Each of a robotic mower's three blades swings freely on a screw under the cutting disc, so that it can fold back from a stone. We need 60,000 screws a year.

Datum: the disc's lower face. A brass M4 insert, 6 mm long, lies flush with it in a hole 7.5 mm deep. The blade is 0.6 mm thick, with a 6.3 mm hole, and needs about 0.4 mm of end play even when the screw is fully tight. A guard ring ends 6 mm below the disc; stay above that.

At 2,700 rpm a blade of 2.5 g, with its centre of mass 83 mm from the spindle, pulls sideways with 17 N. Wet grass and grit surround the head. Dealers change blades with a common hex key. Thread locker of a grade that this key undoes holds the screw in its insert, fresh at each change, since a screw that works loose throws its blade.

The screw has to be tight while the blade stays loose, so it is a shoulder screw. The shoulder is 6 mm across and 1 mm high. It seats on the disc's face and leaves the 0.6 mm blade 0.4 mm of end play and 0.3 mm in its hole.

At 60,000 a year, cold heading in two blows with a rolled thread wastes almost no metal; turning would cut most of the bar away. Stainless 304 heads well and stands the wet.

The head is 9 mm across, so it overlaps the blade's hole by 1.35 mm all round, and 2.8 mm high. It ends 3.8 mm below the disc, inside the guard. A 2.5 mm hex socket, 1.8 deep, takes the key.

A neck of 3 mm under the shoulder lets it seat fully. It is thinner than the thread's blank of about 3.5 mm, so heading cannot form it; a short cut on a lathe does, before the thread is rolled. The pull of 17 N acts 0.7 mm from the disc, so the neck sees only about 5 MPa from it. The M4 thread ends 6 mm deep, level with the insert.

The part in FreeCAD (millimetres):

```python
"""Blade screw."""

import math
import FreeCAD as App
import Part
from FreeCAD import Vector


def turned(profile):
    """A profile of (radius, z), revolved about the Z axis."""
    points = [Vector(r, 0, z) for r, z in profile]
    face = Part.Face(Part.makePolygon(points + points[:1]))
    return face.revolve(Vector(0, 0, 0), Vector(0, 0, 1), 360)


BLADE_SCREW = dict(head=9, high=2.8, shoulder=6, play=1, thread=4, length=6, relief=0.9, key=2.5, socket=1.8)


def make_blade_screw():
    """A shoulder screw; the shoulder seats at z = 0, and the thread points to -z."""
    s = BLADE_SCREW
    top = s["play"] + s["high"]
    screw = turned([(0, -s["length"]), (s["thread"] / 2, -s["length"]), (s["thread"] / 2, -s["relief"]), (1.5, -s["relief"]), (1.5, 0), (s["shoulder"] / 2, 0), (s["shoulder"] / 2, s["play"]),
                    (s["head"] / 2, s["play"]), (s["head"] / 2, top - 1.2), (s["head"] / 2 - 1.2, top), (0, top)])
    radius = s["key"] / 2 / math.cos(math.radians(30))
    corners = [Vector(radius * math.cos(math.radians(60 * k)), radius * math.sin(math.radians(60 * k)), top) for k in range(6)]
    hexagon = Part.Face(Part.makePolygon(corners + corners[:1]))
    return screw.cut(hexagon.extrude(Vector(0, 0, -s["socket"])))


result = make_blade_screw()
Part.show(result)
```
